The base carries a 21 kg laboratory instrument and closes it underneath. We need 300 a year. Datum: centre of the floor's underside; x right, y back, z up, in mm.

- Four rubber feet, screwed from below into M6 clinch nuts pressed into 8.75 mm holes: x ±222, y ±158.
- Three M6 posts under the optics: (5, -195), (-244, 196), (250, 10).
- Lamp supply, M3 on 140 x 76 about (-45, 140); low-voltage supply, M3 on 74 x 62 about (112, 32). Both need air from below.
- Cover, 602 x 452 inside, drops over the base and rests at x ±275, y ±185, z 85; M4 screws from below.
- Mains inlet, left: 47.5 long, 27.5 high, at y 25, z 59.
- USB, rear: 14 x 13 at x 235, z 67.
- Two 14 mm indicators, front: x 218 and 248, z 49.
- Removable front panel from x -247 to 18; its screws, at (-177, -195) and (-57, -195), are driven from below.
- Earth stud, M4, pressed into a 4 mm hole: (-235, 0).
- Four cable ties, each through two 4 mm holes 9 apart in y: about (-190, 30), (-100, 30), (-10, 30) and (35, 15).

Everything here hangs on one floor and four walls, so I fold them from a single 1.5 mm DC01 sheet, laser cut and powder coated. It needs no tooling and no welding: the corners stay as open seams.

The walls lean outward for the first 39.5 mm and then stand upright. Outside they measure 600 x 450 mm, which leaves the cover 1 mm on each side. The upright part of the front wall is in two lengths, with a gap for the removable panel.

At the four cover points, 28 mm wide lugs fold inward from the side walls, their tops at z 85. Below each lug, and below both panel screws, a 10 mm hole in the floor passes the driver.

Two rows of fourteen 4 x 18 mm slots run along the edges of the supplies and let air in. On average a foot carries 21 x 9.81/4 = 52 N. All bends have an inside radius of one sheet thickness.

CAD program (CadQuery, mm):

```python
"""Base. Here z counts from the table under the feet, so the floor's underside, the brief's datum, is at z 20."""

import math
import cadquery as cq

BOTH = (-1, 1)


def grid(dx, dy, x=0, y=0):
    return [(x + i * dx / 2, y + j * dy / 2) for i in BOTH for j in BOTH]


FOOT_H = 20
KNEE_Z = 59.5
LUG_Z = 105
BASE_W, BASE_D, BASE_T, TUCK = 600, 450, 1.5, 15
FLOOR_Z = FOOT_H + BASE_T
FEET = grid(444, 316)
LUGS = grid(550, 370)  # the cover is screwed from below
INDICATORS = [(x, 69) for x in (218, 248)]
PANEL_X = (-247, 18)
INLET = cq.Plane((-BASE_W / 2, 25, 79), (0, 0, 1), (-1, 0, 0))  # IEC 60320 C14 on the left side
EARTH = (-235, 0)
LID_X = -117
BENCH_Z = 70
POSTS = [(5, -195), (-244, 196), (250, 10)]
BOARD_T = 1.6
STANDOFF_H = 10
USB_X = 20
BOARD = (215, 126, BENCH_Z + STANDOFF_H)
SUPPLY_SCREWS = grid(74, 62, 112, 32)
BALLAST_SCREWS = grid(140, 76, -45, 140)
PANEL_SCREWS = [(LID_X + s * 60, -195) for s in BOTH]
FLOOR_TIES = {"p1": (-190, 30), "p2": (-100, 30), "p3": (-10, 30), "d1": (35, 15)}


def tie_holes(ties):
    return [(x, y + s * 4.5) for x, y in ties.values() for s in BOTH]


def fold(place, x0, x1, angle, t, length, flare=None):
    """A bend along the place's x axis and the flange beyond it; gives the sheet and the place of the flange's far edge. flare: half widths at root and edge."""
    upright = cq.Location((0, 0, 0), (1, 0, 0), 90)
    bend = (
        cq.Workplane(cq.Plane(place * upright))
        .polyline([(x0, 0), (x1, 0), (x1, t), (x0, t)])
        .close()
        .revolve(angle, (0, 2 * t, 0), (1, 2 * t, 0))
    )
    beyond = (
        place
        * cq.Location((0, 0, 2 * t))
        * cq.Location((0, 0, 0), (1, 0, 0), angle)
        * cq.Location((0, 0, -2 * t))
    )
    root, far = ((-flare[0], flare[0]), (-flare[1], flare[1])) if flare else ((x0, x1), (x0, x1))
    flange = (
        cq.Workplane(cq.Plane(beyond))
        .polyline([(root[0], 0), (root[1], 0), (far[1], length), (far[0], length)])
        .close()
        .extrude(t)
    )
    return bend.union(flange), beyond * cq.Location((0, length, 0))


lean, t = math.atan(TUCK / (KNEE_Z - FOOT_H)), BASE_T
low, knee = (2 * t * math.tan(a / 2) for a in (math.pi / 2 - lean, lean))
slope, wall = TUCK / math.sin(lean) - low - knee, LUG_Z - 2 * t - KNEE_Z - knee
flat = (BASE_W / 2 - TUCK - low, BASE_D / 2 - TUCK - low)

base = cq.Workplane("XY", origin=(0, 0, FOOT_H)).box(
    2 * flat[0], 2 * flat[1], t, centered=(True, True, False)
)
for turn in (0, 90, 180, 270):  # rear, left, front, right
    side = turn % 180 // 90
    half = (BASE_W / 2, BASE_D / 2 - t - 0.3)[side]  # an open seam at each corner
    flare = (half - TUCK + low * math.sin(lean), half - knee * math.sin(lean))
    start = cq.Location((0, 0, 0), (0, 0, 1), turn) * cq.Location((0, flat[1 - side], FOOT_H))
    sheet, edge = fold(start, -flat[side], flat[side], 90 - math.degrees(lean), t, slope, flare)
    base = base.union(sheet)
    if turn == 180:
        spans = [(-flare[1], -PANEL_X[1]), (-PANEL_X[0], flare[1])]
    else:
        spans = [(-flare[1], flare[1])]
    for x0, x1 in spans:
        sheet, top = fold(edge, x0, x1, math.degrees(lean), t, wall)
        base = base.union(sheet)
    for _, y in LUGS[:2] * side:
        sheet, _ = fold(top, y - 14, y + 14, 90, t, 30)
        base = base.union(sheet)

base = base.cut(cq.Workplane(INLET).box(27.5, 47.5, 4 * t))

# USB 2.0 type B
base = base.cut(
    cq.Workplane("XY", origin=(BOARD[0] + USB_X, BASE_D / 2, BOARD[2] + BOARD_T + 5.5)).box(14, 4 * t, 13)
)

# air for the supplies
for x, y in ((-45, 84), (112, 88)):
    base = base.cut(
        cq.Workplane("XY", origin=(x, y, FOOT_H)).rarray(9, 1, 14, 1).slot2D(18, 4, 90).extrude(t)
    )

# holes in the floor
for points, d in (
    (FEET, 8.75),
    (POSTS, 6.6),
    ([EARTH], 4),
    (LUGS + PANEL_SCREWS, 10),
    (SUPPLY_SCREWS + BALLAST_SCREWS, 3.6),
    (tie_holes(FLOOR_TIES), 4),
):
    base = base.cut(
        cq.Workplane("XY", origin=(0, 0, FOOT_H)).pushPoints(points).circle(d / 2).extrude(t)
    )

base = base.cut(
    cq.Workplane("XY", origin=(0, 0, LUG_Z)).pushPoints(LUGS).circle(5.5 / 2).extrude(-t)
)
base = base.cut(
    cq.Workplane("XZ", origin=(0, -BASE_D / 2, 0)).pushPoints(INDICATORS).circle(14.2 / 2).extrude(-t)
)

result = base
```
